Please design the mount for the pusher motor's controller in a drone's belly, 200 a year. The controller must come out from below, with its leads, without opening the body.

Datum is the middle of the controller base's inner face, z into the body. The base is 40 × 104 × 2, with 3.2 mm holes at (±16, ±47). Above it stands a case of 28 × 70 × 14. Leads leave both ends of the case and bend up within 22 × 96. Below the base are cooling fins, which shed 36 W into the airstream.

The skin is 0.8 thick with an opening of 41 × 105, and gently curved. On the centre line its inner face is 1.8 below the datum. Keep within 10 mm of the opening's edge.

The controller weighs 79 g; allow 4 g. The closed body must keep out dust and splashes to IP54.

The load is only 0.079 × 9.81 × 4 = 3.1 N. The shape is the task: a flat seat inside a curved skin, with room for leads. Nylon powder printing makes it in one piece without a tool, at 200 a year.

The frame is a ring of 51 × 115. Its underside follows the skin and is bonded to it on a lip 5 mm wide round the opening. A 41 × 105 recess takes the base, which seats on a 3 mm ledge and ends 0.6 mm inside the skin's outer surface on the centre line and about flush with it at the sides, so that only the fins stand in the air.

The middle is open by 29 × 71 for the case, with a notch of 22 × 96 that lets the bent leads pass with it. Four bosses, 6.4 across and 10 high, have blind 2.3 mm holes, 8.5 deep, for tapping screws from outside. Blind holes let no water past the threads.

On a bare ledge the seat wouldn't be tight: water would pass the 0.5 mm gap round the base, creep along the ledge and enter through the open middle, which would miss IP54. So the controller is bedded on an unbroken 2 mm bead of non-hardening sealant, which the screws press flat. It is laid on the ledge all round the open middle and inside the four screws, as water can also pass their holes in the base; the ledge has at least 16 − 1.6 − 11 = 3.4 mm for it there. The controller still comes out from below, and goes back on a fresh bead.

The model, in FreeCAD:

```python
"""Controller frame."""

import math
import FreeCAD as App
import Part
from FreeCAD import Vector

GLUE = 0.1
BODY_WALL = 0.8
SINK = 1.2  # a skin's nose stands upright this far past the seam, which gives it draft
ROOT_X, ROOT_LE, ROOT_TE = 250, 270, 725
WING_SWEEPS = (31.7, 23.7)  # leading and trailing edge
CURVED = 0.74  # share of the chord that is curved; a straight wedge follows
STATIONS = (0, 0, 0.1, 0.3, 0.6, 1)  # control points of a section, as shares of its curved part
WEDGE = 0.096  # slope of each side toward the trailing edge
WING_FOIL = {1: (0.033, 0.075, 0.125, WEDGE), -1: (0.026, 0.030, 0.026, WEDGE)}  # reflexed, 11% thick: three heights and the wedge
HULL_END = 1165
HULL_EDGE = 255
NOSE_X = (0, 65, 125, 130, 145, 195, 225, HULL_EDGE)
NOSE_Y = (6, 6, 160, 155, 200)  # the first five of eight; hull_surface adds three on the wing's leading edge
TAIL_X = (0, 70, 92, 60, 46, 70, 225, HULL_EDGE)
HUMP = (1, 1, 0.84, 0.38, 0, 0, 0, 0)  # how much of the spine's height each has
TAPER_FROM, TAPER = 400, (0, 0, 0.3, 0.56, 1)  # how the sections pass from NOSE_X to TAIL_X
SPINE = {1: (24, 44, 134), -1: (33, 72, 112)}  # control heights of back and belly
CONE_Y, CONE_H, CONE_END_H = 700, 68, 28.5  # where the straight tail cone begins, and its half heights
FLANK = 0.00011  # how fast the wing's fillet fades into the cone
DSUB_PILOT_D = 2.3
ESC_Y = 1030
ESC_SUNK = 2.6
ESC_PLATE = (40, 104, 2)
ESC_SCREWS = [(x, y) for x in (-16, 16) for y in (-47, 47)]
ESC_LEAD_WAY = (22, 96)  # its leads go in with it, bent up at three diameters
PUSHER_ESC = (28, 70, 14)


def tan(degrees):
    return math.tan(math.radians(degrees))


def bezier(values, t):
    n = len(values) - 1
    return sum(math.comb(n, i) * t**i * (1 - t) ** (n - i) * v for i, v in enumerate(values))


def wing_chord(s):
    """Leading edge and chord at s."""
    le, te = ROOT_LE + s * tan(WING_SWEEPS[0]), ROOT_TE + s * tan(WING_SWEEPS[1])
    return le, te - le


def foil_heights(chord, shape, sink=SINK):
    """Control heights of one side of a section; the last two lead into its wedge."""
    *heights, wedge = shape
    return [-sink, *(chord * h for h in heights), *(chord * wedge * (1 - CURVED * k) for k in STATIONS[-2:])]


def foil_height(chord, shape, share):
    if share >= CURVED:
        return chord * shape[-1] * (1 - share)
    return bezier(foil_heights(chord, shape), math.sqrt(max(share, 0) / CURVED))


def smooth(points):
    curve = Part.BSplineCurve()
    curve.interpolate(Points=points, Parameters=[float(i) for i in range(len(points))])
    return curve.toShape()


def straight(*points):
    return [Part.makeLine(a, b) for a, b in zip(points, points[1:])]


def hull_surface(u, t, side):
    """A point of the body's back (1) or belly (-1): u runs from the spine (0) to the wing root (1), t from the nose to the tail."""
    across = abs(u)
    front = bezier([*NOSE_Y, *(wing_chord(x - ROOT_X)[0] for x in NOSE_X[-3:])], across)
    station = HULL_END * t * t
    y = station + front * (1 - t * t)
    taper = bezier(TAPER, max(y - TAPER_FROM, 0) / (HULL_END - TAPER_FROM))
    x = bezier(NOSE_X, across) * (1 - taper) + bezier(TAIL_X, across) * taper
    te = sum(wing_chord(x - ROOT_X))
    wing = foil_height(te - front, WING_FOIL[side], (y - front) / (te - front)) - FLANK * max(y - te, 0) ** 2
    slope = (CONE_H - CONE_END_H) / (HULL_END - CONE_Y)
    controls = [-SINK, *SPINE[side], CONE_H + slope * CONE_Y * (1 - STATIONS[-2]), CONE_H]
    spine = bezier(controls, math.sqrt(station / CONE_Y)) if station < CONE_Y else CONE_H - slope * (station - CONE_Y)
    hump = bezier(HUMP, across)
    return Vector(math.copysign(x, u), y, side * (hump * spine + (1 - hump) * wing))


def hull_point(u, t, side, depth):
    """The point depth under the surface."""
    here, step = hull_surface(u, t, side), 1e-4
    along_u = hull_surface(u + step, t, side) - hull_surface(u - step, t, side)
    along_t = hull_surface(u, t + step, side) - here
    out = along_u.cross(along_t).normalize() * side
    return here - out * depth


def hull_loft(side, depth):
    """The back or belly as a solid, depth under its skin, closed well beyond the seam."""
    wires = []
    for i in range(-20, 21):
        line = [hull_point(i / 20, j / 40, side, depth) for j in range(41)]
        if abs(i) == 20:
            line = [Vector(math.copysign(HULL_EDGE, i), p.y, p.z) for p in line]
        floor = [Vector(p.x, p.y, -side * (120 + depth)) for p in (line[-1], line[0])]
        wires.append(Part.Wire([smooth(line), *straight(line[-1], *floor, line[0])]))
    return Part.makeLoft(wires, True, False, False, 8)


def centred_box(width, length, height, z, radius=0):
    """A box centred on the z axis that stands on z, its upright edges rounded."""
    box = Part.makeBox(width, length, height, Vector(-width / 2, -length / 2, z))
    if radius:
        box = box.makeFillet(radius, [e for e in box.Edges if e.BoundBox.ZLength > height / 2])
    return box


# the controller's place on the belly, in line with the tail cone
esc_t = math.sqrt((ESC_Y - NOSE_Y[0]) / (HULL_END - NOSE_Y[0]))
ESC_IN_BODY = App.Placement(
    Vector(0, ESC_Y, hull_surface(0, esc_t, -1).z + ESC_SUNK),
    App.Rotation(Vector(1, 0, 0), math.degrees(math.atan2(CONE_H - CONE_END_H, HULL_END - CONE_Y))),
)

belly = hull_loft(-1, BODY_WALL + GLUE)
belly.Placement = ESC_IN_BODY.inverse()
frame = centred_box(ESC_PLATE[0] + 11, ESC_PLATE[1] + 11, 6, -3, 8).common(belly)

posts = [Part.makeCylinder(3.2, 10, Vector(x, y, 0)) for x, y in ESC_SCREWS]
pilots = [Part.makeCylinder(DSUB_PILOT_D / 2, 8.5, Vector(x, y, 0)) for x, y in ESC_SCREWS]
frame = frame.fuse(posts).removeSplitter()

# leaves the ledge, on which the controller is bedded in sealant
frame = frame.cut(centred_box(ESC_PLATE[0] + 1, ESC_PLATE[1] + 1, 5, -5, 3.5))
frame = frame.cut(centred_box(PUSHER_ESC[0] + 1, PUSHER_ESC[1] + 1, 10, 0))
frame = frame.cut(centred_box(*ESC_LEAD_WAY, 10, 0, 2))
frame = frame.cut(pilots)

result = frame.removeSplitter()
Part.show(result)
```
